Needed: the floor panel of a wall-hung bathroom cabinet, 3,000 a year. It closes the case from below and holds the two sides at their distance. The drawers run on the sides, so it carries only its own weight.

- The sides' inner faces are 967 mm apart.
- Each side has three 8 mm dowels, centred 8 mm above the cabinet's underside and 33, 225 and 417 mm from the room's wall. They are 30 mm long, with 11 mm in the side.
- The cabinet is 450 mm deep, and the panel should close all of it.
- The lowest drawer runner starts 18 mm above the underside.
- Steam from the room reaches both faces.

A plain rectangle does this job: 967 × 450 mm, sawn from 16 mm moisture-resistant MDF, bored in both ends and sealed with varnish.

Sixteen millimetres puts the dowels in the middle of the thickness, with 4 mm of board above and below each hole, and leaves 2 mm under the runner. The end holes are 20 mm deep for the dowels' remaining 19 mm, which leaves room for glue.

Over 967 mm the panel sags by about 1.6 mm under its own weight, 118 N/m², with a stiffness of 2.5 GPa. That is when new: MDF creeps under a lasting load, in damp air to three or four times the first sag, so 5 to 6 mm must be expected over the years. Since it carries no other load and bends away from the drawers, I accept that.

The part in FreeCAD (millimetres):

```python
"""Bottom, with its upper face at z = 0 and its front edge at y = 0; the brief counts from the underside and from the room's wall."""

import FreeCAD as App
import Part
from FreeCAD import Vector

WIDTH = 1000
DEPTH = 450
BOARD = 16
FOIL = 0.5  # PVC decor foil over the show face and the edges of the top, the fronts and the sides; their lengths and widths include it
INSIDE = WIDTH - 2 * (BOARD + FOIL)
DOWEL_D = 8
DOWEL_L = 30
DOWEL_IN = 11
END_HOLE = (DOWEL_D, DOWEL_L - DOWEL_IN + 1)
BOTTOM_DOWELS = (33, DEPTH / 2, DEPTH - 33)

length = INSIDE
width = DEPTH
dowels = BOTTOM_DOWELS
thick = BOARD

result = Part.makeBox(length, width, thick, Vector(-length / 2, 0, -thick))
for s in (-1, 1):
    holes = [
        Part.makeCylinder(
            END_HOLE[0] / 2,
            END_HOLE[1],
            Vector(s * length / 2, y, -thick / 2),
            Vector(-s, 0, 0),
        )
        for y in dowels
    ]
    result = result.cut(holes)

Part.show(result)
```
